For the two wrist joints of a robot arm: the body that holds the drive's fixed parts together and seats them in the wrist housing. z = 0 is the main bearing's rear face.

- Housing: flat seat at z = −4, on a boss at one joint and in a recess 81 mm across at the other, with eight M3 threads on a 73 mm circle, a 3 mm dowel hole between two of them, and a 66 mm bore about 11 mm deep. Behind it the room is 69 mm across.
- Main bearing: 80 mm outside, a 66 mm recess in its rear face, eight counterbored holes on the 73 mm circle.
- Gear ring: 60 mm outside, rear face at z = −9, on a 1 mm plate; twelve M3 screws on a 53 mm circle.
- Rotor bearing: 37 mm outside, from z = −17 to −10.
- Stator: 50 mm outside, iron from z = −31 to −23, windings 3.5 mm longer each end; it gives off heat.
- Brake: 62 mm across, at z = −36, four M2.5 screws on a 56 mm circle.
- 40 Nm peak, splash-proof, as light as practical. 800 a year.

Weight at the wrist loads every joint behind it, so the carrier has no thick flange with threads of its own. Its flange is just 4 mm thick and is clamped between main bearing and housing by one set of eight long M3 screws. At about 2.7 kN each, friction holds 8 × 2,700 × 0.15 × 0.0365 = 118 Nm, against a 40 Nm peak.

It is turned from 6061-T6, which keeps the seats on one axis and carries the stator's heat to the housing. The stator is pressed in, with 6 mm of metal round it.

Behind the flange a pilot with 0.04 mm of play centres the carrier in the 66 mm bore. Its O-ring groove lies just behind the floor of the gear ring's pocket. Further forward it would cut into a wall only 3 mm thick. Past the pilot the body shrinks to 62 mm, the brake's own diameter, so the whole drive slides in from the front.

The part in CadQuery (millimetres):

```python
"""Small carrier."""

import math
import cadquery as cq

PITCH = {2.5: 0.45, 3: 0.5}
CLEARANCE = {3: 3.4}
DRILL_POINT = 140
PRESS, SLIP, PILOT_PLAY = 0.03, 0.04, 0.1  # interference, clearance, and clearance in the links, on the diameter
CENTRED = 0.02  # clearance of the pilots that centre reducer, rotor and encoder rings
STATOR_PRESS = 0.09
PIN_FIT = 0.02  # a dowel's hole is so much under or over its size
SQUEEZE, GROOVE_W, CORD = 0.2, 2, 1.5  # of the O-rings
LEAD_IN = 0.4
BOLTS = 8  # screws in most circles of a joint; they are class 12.9, and every screw is set in sealing thread lock
HALF_STEP = 180 / BOLTS

ring_d, split_d, front_t, body_d = 80, 64, 4, 62
outer_circle = (73, 3)
spline_d, spline_circle, spline_bolts = 60, (53, 3), 12
bearing = (25, 37, 7)
stator_d, winding, stack = 50, 3.5, 8
brake_circle = (56, 2.5)
pin_d = 3
groove = (66, -13)
SPIGOT = 1.2
RETAINER_T = 1
WRIST_BORE = 66

spline_z = -9
floor_z = spline_z - RETAINER_T
bearing_z = floor_z - bearing[2]
stator_z = bearing_z - 2.5 - winding  # front of the iron
rear_z = stator_z - stack - winding - 1.5


def broken(outline):
    """Corners (radius, z) of a half section that is given as (diameter, z) or (diameter, z, chamfer)."""
    points, corners = [cq.Vector(p[0] / 2, p[1]) for p in outline], []
    for k, (point, given) in enumerate(zip(points, outline)):
        sides = (points[k - 1], points[(k + 1) % len(points)])
        corners += [point + (side - point).normalized() * given[2] for side in sides] if len(given) > 2 else [point]
    return [(p.x, p.y) for p in corners]


def turned(outline):
    """A solid of revolution about the z axis."""
    return cq.Workplane("XZ").polyline(broken(outline)).close().revolve(360, (0, 0, 0), (0, 1, 0))


def tapped(thread, depth):
    """Tool for a blind tapped hole, with the drill's run-out and point."""
    core, floor = round(thread - PITCH[thread], 2), -(depth + 2 * PITCH[thread])
    tip = floor - core / 2 / math.tan(math.radians(DRILL_POINT / 2))
    return turned([(0, 0), (thread, 0), (thread, -depth), (core, -depth), (core, floor), (0, tip)])


def on_circle(tool, d, z, count, start=0):
    """Copies of a tool on a bolt circle."""
    places = cq.Workplane("XY", origin=(0, 0, z)).polarArray(d / 2, start, 360, count)
    return places.eachpoint(lambda place: tool.val().moved(place), True)


BRAKE_TAP = 2.5  # thread depth, in diameters
BREAK = 0.3

# Outside from the rear to the spigot, then the seats of rigid ring, ball bearing and stator.
ring, spigot, seat, lip = ring_d - PILOT_PLAY, split_d + 2 - CENTRED, bearing[1] - PRESS / 2, bearing[1] - 2.5
stator, winding_z = stator_d - STATOR_PRESS, stator_z + winding + 0.5
body = turned([
    (body_d, rear_z, BREAK), (body_d, bearing_z - 2),
    (WRIST_BORE - SLIP, bearing_z), (WRIST_BORE - SLIP, -front_t),
    (ring, -front_t, 0.6), (ring, 0, BREAK),
    (spigot, 0), (spigot, SPIGOT, BREAK),
    (spline_d + CENTRED, SPIGOT, BREAK), (spline_d + CENTRED, floor_z),
    (seat, floor_z, LEAD_IN), (seat, bearing_z),
    (lip, bearing_z), (lip, winding_z),
    (stator_d - 1.5, winding_z), (stator_d - 1.5, stator_z),
    (stator, stator_z), (stator, rear_z, LEAD_IN),
])

groove_floor = groove[0] - 2 * CORD * (1 - SQUEEZE)
o_ring_groove = (
    cq.Workplane("XY", origin=(0, 0, groove[1]))
    .circle(groove[0] / 2)
    .circle(groove_floor / 2)
    .extrude(GROOVE_W)
)

spline_tool = tapped(spline_circle[1], 2.6 * spline_circle[1])
spline_holes = on_circle(spline_tool, spline_circle[0], floor_z, spline_bolts)

brake_tool = tapped(brake_circle[1], BRAKE_TAP * brake_circle[1]).rotate((0, 0, 0), (1, 0, 0), 180)
brake_holes = on_circle(brake_tool, brake_circle[0], rear_z, 4, HALF_STEP)

ring_holes = (
    cq.Workplane("XY")
    .polarArray(outer_circle[0] / 2, 0, 360, BOLTS)
    .circle(CLEARANCE[outer_circle[1]] / 2)
    .extrude(-front_t)
)
seat_pin = (
    cq.Workplane("XY")
    .polarArray(outer_circle[0] / 2, HALF_STEP, 360, 1)
    .circle((pin_d - PIN_FIT) / 2)
    .extrude(-front_t)
)

result = (
    body.cut(o_ring_groove)
    .cut(spline_holes)
    .cut(brake_holes)
    .cut(ring_holes)
    .cut(seat_pin)
)
```
